One tool in a pocket tool's handle has to lift 26 mm crown caps, 6 mm high, and drive slotted screws with a 0.8 x 4 mm tip (ISO 2380); it turns 180 degrees on a 4.97 mm barrel and has 1.8 mm of thickness. With it open, x from the barrel's axis to the tip and y to its back, a 2.5 mm pin stands at (-6.45, 4), and a leaf spring that must hold the tool passes 5.39 mm from the axis, square to a line at 83 degrees from x, with a 0.55 mm high, 0.95 mm wide, 45 degree rib on the line and its end 1.7 mm further toward the tip; both lie half a turn round when shut. The folded pliers then leave room down to a line from (27, -5.5) to (43, -1.5), a rest begins at x = 43.7, other tools have nail grips near x = 18 and from 43 to 55, and 50,000 a year are used outdoors.

Cap and screw can share one flat blade. The hook's point goes under the cap's skirt, and the root of the driver tip, at x = 39 and about 10.7 mm further out, bears on its top some 12 mm from the rim. That is 2 to 3 mm short of the middle, as a 26 mm cap is about 28.7 mm across once crimped on. The tip's end is about 0.6 mm off the cap at first, and once the handle has risen some 10 degrees it bears instead of the root, just past the middle. The throat is about 6.4 mm high, so a 6 mm cap enters. The hook reaches down to y = -5.2, just clear of the folded pliers. Prying turns the tool toward its open stop, which is the spring's own end, so the spring takes that force as a push along its length. With 30 N on the handle 60 mm from the barrel, that is 1.8 N m, or about 310 N at 5.8 mm from the axis, and the leaf and its rivet have to bear it.

The tip is 4 mm wide, ground at 7 degrees a side to 0.8 mm thick, and ends at x = 43, before the rest.

The tang is a round of 5.29 mm radius with a notch for the rib, a shoulder for the spring's end, and a flat set 4 degrees off that the rib presses when shut. The nail spur is at x = 22 to 24.5, between the other tools' grips.

All this is one outline, so it is blanked from 420 strip, hardened to 50 HRC and ground to 1.8 mm.

CAD program (OpenSCAD, mm):

```openscad
// Bottle opener.

$fn = 96;

SWING = 180;
TOOL_T = 1.8;
COVER_T = 1.21;
BORE = 5.1;
TANG_AT = [-16, -9];
BACK = -TANG_AT[1];
PIN_D = 2.5;
PIN = [6.45, 4];
LEAF_GAP = 0.1;
RIB_W = 0.95;
RIB_BACK = 1.7;
NOTCH_PLAY = 0.2;
RAMP = 4;
TAIL_LEAF_T = 0.76;
TAIL_LEAF_SEAT = BACK - COVER_T;
TAIL_LEAF_REACH = 13;
TAIL_LEAF_ANGLE = 7;
TAIL_LEAF_TIP = 1.7;
TAIL_LEAF_RIB = 0.55;
SPINE = 7.2;
KICK_Y = PIN_D / 2 - PIN[1];
STOP_PLAY = 0.06;
KICK = [[5.4, KICK_Y, 0.5]];  // lies on the stop pin when closed
FAR_SPUR = [[24.5, 8.3, 0.4], [22, 8, 1], [20.8, SPINE - 1, 1], [14, SPINE - 1, 3], [6, SPINE, 3]];  // staggered, so that a nail lifts one tool
SHORT_L = 43;
TIP_ANGLE = 7;
BOTTLE_TIP = 4;
CAP_HOOK = [28.5, -2.8];  // for a 26 mm crown cap, 6 high
CAP_THROAT = 6.4;

// How far from its pivot the leaf's face passes.
TAIL_FLAT = (TAIL_LEAF_SEAT - TAIL_LEAF_T) * cos(TAIL_LEAF_ANGLE) - TAIL_LEAF_REACH * sin(TAIL_LEAF_ANGLE);
TAIL_CAM = TAIL_FLAT - LEAF_GAP;

function polar(r, angle, about = [0, 0]) = about + r * [cos(angle), sin(angle)];

function unit(v) = v / norm(v);

// The arc of radius r that rounds corner c between its neighbours a and b.
function rounded(a, c, b, r) =
    let (
        u = unit(a - c),
        v = unit(b - c),
        half = acos(u * v) / 2,
        centre = c + r / sin(half) * unit(u + v),
        from = c + r / tan(half) * u - centre,
        start = atan2(from[1], from[0]),
        sweep = -sign(cross(u, v)) * (180 - 2 * half),
        steps = ceil(abs(sweep) * $fn / 360)
    )
    [for (i = [0 : steps]) polar(r, start + sweep * i / steps, centre)];

// An outline whose corners are [x, y] or [x, y, radius].
module profile(corners) {
    n = len(corners);
    points = [for (c = corners) [c[0], c[1]]];
    polygon([
        for (i = [0 : n - 1])
            each len(corners[i]) == 3
                ? rounded(points[(i + n - 1) % n], points[i], points[(i + 1) % n], corners[i][2])
                : [points[i]]
    ]);
}

// The seat of the leaf's rib, with play ahead: its other flank presses the piece on to its stop.
module notch(ahead = 0) {
    x = TAIL_LEAF_TIP - RIB_BACK;
    y = TAIL_FLAT - TAIL_LEAF_RIB - LEAF_GAP;
    x0 = x - RIB_W / 2 + LEAF_GAP;
    x1 = x + RIB_W / 2 + ahead - LEAF_GAP;
    rotate(-TAIL_LEAF_ANGLE)
        polygon([[x0, y], [x1, y], [x1 + 1, y + 1], [x0 - 1, y + 1]]);
}

// A round cam with a flat across it, its corners rounded.
module cam(ramp, ramp_at) {
    offset(r = TAIL_CAM / 2)
        offset(delta = -TAIL_CAM / 2)
            rotate(ramp_at)
                intersection() {
                    circle(TAIL_CAM);
                    translate([ramp - 2 * TAIL_CAM, -TAIL_CAM])
                        square(2 * TAIL_CAM);
                }
}

// A blade on a tang with a ramp that holds it shut, and a notch and a shoulder that hold it open.
module short_tool(corners, bore = BORE) {
    up = 90 - TAIL_LEAF_ANGLE;
    foot = polar(TAIL_LEAF_TIP + STOP_PLAY, up - 90, polar(TAIL_FLAT, up));
    ramp = (TAIL_FLAT - TAIL_LEAF_RIB) * cos(RAMP) - RIB_W / 2 * sin(RAMP);
    ramp_at = up + SWING + RAMP;
    shoulder = polar((SPINE - foot[1]) / sin(up), up, foot);

    linear_extrude(TOOL_T)
        difference() {
            union() {
                difference() {
                    cam(ramp, ramp_at);
                    notch(ahead = NOTCH_PLAY);
                }
                profile(concat(
                    [[3.6, -3.7]],
                    KICK,
                    corners,
                    [[shoulder[0], shoulder[1], 0.5], polar(-1, up, foot)]
                ));
            }
            circle(d = bore);
        }
}

// The metal ground off one side of a driver tip a fifth as thick as it is wide: ISO 2380 0.4 x 2 and 0.8 x 4.
module tip_bevel(width, side, reach = 9) {
    z = (TOOL_T + side * width / 5) / 2;
    rise = side * tan(TIP_ANGLE);
    rotate([90, 0, 0])
        linear_extrude(16, center = true)
            polygon([
                [SHORT_L + 1, z - rise],
                [SHORT_L - reach, z + reach * rise],
                [SHORT_L + 1, z + reach * rise]
            ]);
}

// The hook's point goes under the cap's skirt, and the driver tip bears on its top, first with its root and then with its end, near the middle.
module bottle_opener_blank() {
    x = CAP_HOOK[0];
    y = CAP_HOOK[1];
    short_tool(concat(
        [
            [18, KICK_Y, 3],
            [22, y - 2.4, 2],
            [x - 1.8, y - 2.4, 1.5],
            [x + 0.4, y + 0.1, 0.3],
            [x - 4, y - 0.4, 1.5],
            [x - 4, y + CAP_THROAT, 2.4],
            [34, y + CAP_THROAT, 5],
            [39, 1.4, 3],
            [SHORT_L, 1.4],
            [SHORT_L, 1.4 + BOTTLE_TIP],
            [36, SPINE - 0.4, 6],
            [23.8, SPINE - 0.4, 0.5]
        ],
        FAR_SPUR
    ));
}

difference() {
    bottle_opener_blank();
    for (side = [1, -1])
        tip_bevel(BOTTLE_TIP, side);
}
```
